The base joint of a welding robot has a hollow reducer with its motor standing to one side. This wheel takes the drive from the motor's pinion to the reducer's input sleeve.

Heights are from the sleeve's flange:
- Flange 98 mm across, with six M5 threads on an 84 mm circle and a 70 mm ground spigot rising 9 mm.
- Pinion: module 2, 22 teeth, 20° pressure angle, 102 mm from the axis. Its teeth run from 1 mm below the flange face to 20 mm above it.
- Room: 176 mm in diameter, with a ceiling at 24 mm.
- Load: 37 N m at peak, at up to 812 rpm, reversing, in grease.
- Play matters: it shows at the end of a 1.4 m arm, divided by 32.5.
- 300 wheels a year.

At 102 mm centres, module 2 and 22 pinion teeth leave 80 teeth for this wheel, 164 mm over the tips. That leaves 6 mm all round in the room.

The peak of 37 N m at 80 mm radius is 460 N on the teeth. Over an 18 mm face that is about 30 MPa of bending, so wear decides the material: 16MnCr5, hobbed and case hardened. The bore is ground afterwards, because hardening moves it and it centres the teeth on the spigot.

The face lies within the pinion's, so small height errors cost no contact. A 132 mm dish, 8 mm deep, leaves a 10 mm web and sinks the M5 heads below the rim. Under the teeth 11.5 mm of solid rim remains.

Each tooth is 0.12 mm thin for running play. With a pinion cut the same way, that comes to about 0.13 mm at the arm's end.

The model, in CadQuery:

```python
"""J1 gear."""

import math
import cadquery as cq


def polar(radius, angle):
    return radius * math.cos(math.radians(angle)), radius * math.sin(math.radians(angle))


CLEARANCE = 5.5  # M5
LEAD_IN = 0.5
J1_GEARING_INPUT = 70  # hollow cycloidal, size 50
BACKLASH = 0.06  # of each wheel, in modules
J1_MODULE = 2
J1_GEAR_TEETH = 80
J1_GEAR_FACE = 18
J1_GEAR_WEB = 10
J1_GEAR_DISH = 132
J1_GEAR_BOLTS_PCD, J1_GEAR_BOLTS_COUNT = 84, 6


def spur_outline(module, teeth):
    """Involute teeth of 20 degrees, one of them centred on +x."""
    pitch = module * teeth / 2
    base, tip, root = pitch * math.cos(math.radians(20)), pitch + module, pitch - 1.25 * module
    involute = lambda r: math.tan(math.acos(base / r)) - math.acos(base / r)
    half = lambda r: math.degrees((math.pi / 2 - BACKLASH) / teeth + involute(pitch) - involute(r))
    step = 360 / teeth
    middle = (2 * root + tip) / 3
    sketch = cq.Workplane("XY").moveTo(*polar(root, -half(root)))
    for k in range(teeth):
        angle = step * k
        if k:
            sketch = sketch.lineTo(*polar(root, angle - half(root)))
        sketch = (
            sketch.threePointArc(polar(middle, angle - half(middle)), polar(tip, angle - half(tip)))
            .lineTo(*polar(tip, angle + half(tip)))
            .threePointArc(polar(middle, angle + half(middle)), polar(root, angle + half(root)))
        )
    return sketch.close()


gear = spur_outline(J1_MODULE, J1_GEAR_TEETH).extrude(J1_GEAR_FACE)

# dish
gear = (
    gear.faces(">Z")
    .workplane(origin=(0, 0, J1_GEAR_FACE))
    .hole(J1_GEAR_DISH, J1_GEAR_FACE - J1_GEAR_WEB)
)

# bore, with a lead-in at the bottom
gear = (
    gear.faces(">Z")
    .workplane(origin=(0, 0, J1_GEAR_FACE))
    .hole(J1_GEARING_INPUT)
    .edges(cq.selectors.NearestToPointSelector((0, 0, 0)))
    .chamfer(LEAD_IN)
)

# clearance holes of the screws
gear = (
    gear.faces(">Z")
    .workplane(origin=(0, 0, J1_GEAR_FACE))
    .polarArray(J1_GEAR_BOLTS_PCD / 2, 0, 360, J1_GEAR_BOLTS_COUNT)
    .hole(CLEARANCE)
)

result = gear
```
